- Takes hot refrigerant gas from the compressor to a tee beside the condenser, in a benchtop cooler.
- Datum: middle of the cabinet's front edge, on the bench; x right, y back, z up, in mm.
- Compressor end: socket for 6 mm tube, open to the rear. The tube's end stops at (92, 330, 120); the mouth is at y = 340.
- Tee end: socket for 6 mm tube, open downward. The tube's end stops at (92, 96, 227); the mouth is at z = 217.
- The compressor stands on rubber mounts and shakes; the tee is held by the condenser.
- Room: between x = 85 and the side panel at x = 109, and forward of y = 400. Behind y = 105, tank insulation fills the space above z = 210 out to x = 95.
- 28 bar in service, 30 bar in test; clean and dry inside, no leaks.
- 1,000 a year.

The compressor's socket faces away from the tee, so the tube has to leave rearward and turn back. Both ends lie at x = 92, and I keep the whole tube in that plane: three 90° bends, with one half turn of the tube in the bender, as the bend below the tee goes the other way.

From the compressor it runs back to y = 380, rises to z = 170, goes forward under the insulation, and climbs to the tee at y = 96, in front of the insulation.

The long run has 260 mm of straight tube, which lets the compressor shake. If its ends were held rigid, 1 mm of movement across it would cause 3 × 117,000 × 6 × 1 / 260² = 31 MPa. A short, direct link would be much stiffer.

Copper brazes readily into both sockets. The tube is 6 mm with a 1 mm wall, and at 30 bar its hoop stress is 3 × 2 / 1 = 6 MPa. Bends have a radius of 12 mm, two diameters. The end straights are 38 and 45 mm, so the 10 mm in each socket is straight and round.

The model, in OpenSCAD:

```openscad
// Discharge line.

$fn = 96;

CORE_AT = [0, 39, 142];
HEADER_X = 92;
UNION_Z = 90;
LINE_D = 6;
LINE_WALL = 1;
LINE_BEND = 12;
TEE_STOP = 5;
TEE = [HEADER_X, 96, CORE_AT.z + UNION_Z];
DISCHARGE_PORT = [HEADER_X, 330, 120];
eps = 0.01;

function unit(v) = v / norm(v);
function heading(v) = atan2(v.y, v.x);

// Straight runs through the points, with a bend at each square corner.
// The two ends reach past the first and last point by over.
module bent(radius, points, d, over = 0) {
    last = len(points) - 1;

    for (i = [0 : last - 1]) {
        run = points[i + 1] - points[i];
        from = i == 0 ? -over : radius - eps;
        to = norm(run) + (i == last - 1 ? over : eps - radius);
        translate(points[i])
            rotate([0, 0, heading(run)])
                translate([from, 0, 0])
                    rotate([0, 90, 0])
                        cylinder(d = d, h = to - from);
    }

    for (i = [1 : last - 1]) {
        a = unit(points[i] - points[i - 1]);
        b = unit(points[i + 1] - points[i]);
        translate(points[i] + (b - a) * radius)
            rotate([0, 0, heading(cross(a, b) > 0 ? -b : a)])
                rotate_extrude(angle = 90)
                    translate([radius, 0])
                        circle(d = d);
    }
}

// The line lies in one upright plane: its points are [y, z].
function discharge_path() =
    let (y = DISCHARGE_PORT.y, z = DISCHARGE_PORT.z)
    [
        [TEE.y, TEE.z - TEE_STOP],
        [TEE.y, z + 50],
        [y + 50, z + 50],
        [y + 50, z],
        [y, z]
    ];

path = discharge_path();
d = LINE_D;
wall = LINE_WALL;

translate([HEADER_X, 0, 0])
    rotate([90, 0, 90])
        difference() {
            bent(LINE_BEND, path, d);
            bent(LINE_BEND, path, d - 2 * wall, over = eps);
        }
```
